An instrument's six keys share one flexible cover, which fingers press and which keeps oil out of the contacts. Sizes in mm from the middle of its underside.

- It lies in a recess 133.5 × 23 with R1.7 corners, on a flat spacer. The surrounding face is 0.25 above the spacer, and the cover's flat part may not stand higher.
- Under each key is a snap dome, Ø8.4, whose top stands 0.35 above the spacer. Centres lie on the long axis at x −54, −35, −16, 6.5, 29.8 and 53.1.
- A dome snaps at 2.5 N with about 0.4 of travel, and must not be pressed when nobody touches it.
- Users should feel where each key ends.
- Workshop use with oily hands; 3,000 a year.

The cover has to bend at every press and shrug off oil, which suits polyester film. At 0.25 mm it lies flush with the face. One closed sheet has no gaps between keys for oil to enter.

Each key is raised by 0.4 mm with 45° flanks, formed over a heated tool; the outline is trimmed afterwards. The hollow underneath is also 0.4 mm deep, so its ceiling clears the resting dome by 0.05 mm and a finger meets the dome almost at once. The raised edges can be felt.

The keys are 16 mm high, three of them 17 mm wide and three 20 mm. That leaves a flat border of at least 3.2 mm round the group for sealing the sheet to its spacer. The sheet is 133 × 22.5 mm, 0.25 mm clear of the recess all round.

The part in FreeCAD (millimetres):

```python
"""Key sheet."""

import FreeCAD as App
import Part
from FreeCAD import Vector


def about(middle, size):
    return middle - size / 2, middle + size / 2


KEY_SHEET, KEY_SHEET_R = (133, 22.5), 1.5
KEYS = [(-54 + 19 * i, 17) for i in range(3)] + [(6.5 + 23.3 * i, 20) for i in range(3)]  # middle, width
KEY_H, EMBOSS, FILM_T = 16, 0.4, 0.25


def pad(x, y, bottom, top, r, bevel=0):
    """A rounded pad or pocket along z, with a 45 degree bevel around its top."""
    shape = Part.makeBox(x[1] - x[0], y[1] - y[0], top - bottom, Vector(x[0], y[0], bottom))
    shape = shape.makeFillet(r, [e for e in shape.Edges if e.BoundBox.ZLength > 0.01])
    if bevel:
        shape = shape.makeChamfer(bevel, [e for e in shape.Edges if e.CenterOfMass.z > top - 0.001])
    return shape


def key_hollows():
    # They start below the sheet, so that the bevel begins at its underside
    return [pad(about(x, wide - 0.2), about(0, KEY_H - 0.2), -1, EMBOSS, 1.7, EMBOSS) for x, wide in KEYS]


sheet = pad(about(0, KEY_SHEET[0]), about(0, KEY_SHEET[1]), 0, FILM_T, KEY_SHEET_R)
keys = [pad(about(x, wide), about(0, KEY_H), 0, FILM_T + EMBOSS, 1.8, EMBOSS) for x, wide in KEYS]
sheet = sheet.multiFuse(keys).removeSplitter()
sheet = sheet.cut(key_hollows()).removeSplitter()

result = sheet
Part.show(result)
```
